We need the piece that joins a small ocean boat's keel fin to the hull. Datum: the middle of the fin's head, x along the boat.

- Below: the fin, stainless 316, 8 mm thick and 128 mm long at its head. A tab 120 mm long and 3 mm high stands on it.
- Above: six steel sleeves come down through the hull at x = -54, 0 and 54, y = ±38. Each is 17.9 mm across, takes an M8 bolt from below, and carries an O-ring of 14 mm bore and 1.5 mm cord that must seal on your piece. The hull's bottom is 2.6 mm above the sleeves' ends.
- Load: the keel thrown sideways at 3 g, 141 N m about the boat's length.

It lives in sea water for months. 100 a year.

The sideways moment is the case that matters. Over bolt rows 76 mm apart, 141 N m becomes 1.86 kN a row, or 0.62 kN a bolt.

I use a flat plate of stainless 316, the fin's own metal, so that the two weld and make no cell in sea water. It is 150 × 104 × 6 mm. From bolt row to the toe of a 4 mm weld is 30 mm, so the plate bends with 56 N m. Its section of 150 × 6² / 6 = 900 mm³ then sees 62 MPa.

A slot of 120.4 × 8.4 mm drops over the tab and places the fin. The tab fills half the thickness; the rest is welded full and dressed flush, and a fillet runs round the fin below.

The bolt holes are 9 mm, which leaves flat metal under each O-ring. Laser cutting makes the whole outline, with 20 mm corners. The welds pull the plate out of flat, and a tilted face would leave an O-ring slack, so after welding the plate is pressed until its top is flat within 0.2 mm. Pickling then takes off the heat tint, which would start pits in sea water, and passivation follows.

CAD program (CadQuery, mm):

```python
"""Keel flange."""

import cadquery as cq

CLEAR = {3: 3.4, 4: 4.5, 5: 5.5, 6: 6.6, 8: 9, 10: 10.2}
FIN_T = 8
FIN_TAB = 120
KEEL_FLANGE, KEEL_Y, KEEL_PITCH = (150, 104, 6), 38, 54
KEEL_BOLTS = [(k * KEEL_PITCH, y) for y in (KEEL_Y, -KEEL_Y) for k in (-1, 0, 1)]

flange = (
    cq.Workplane("XY")
    .box(*KEEL_FLANGE, centered=(True, True, False))
    .edges("|Z")
    .fillet(20)
)
slot = cq.Workplane("XY").rect(FIN_TAB + 0.4, FIN_T + 0.4).extrude(KEEL_FLANGE[2])
bolts = (
    cq.Workplane("XY")
    .pushPoints(KEEL_BOLTS)
    .circle(CLEAR[8] / 2)
    .extrude(KEEL_FLANGE[2])
)

result = flange.cut(slot).cut(bolts)
```
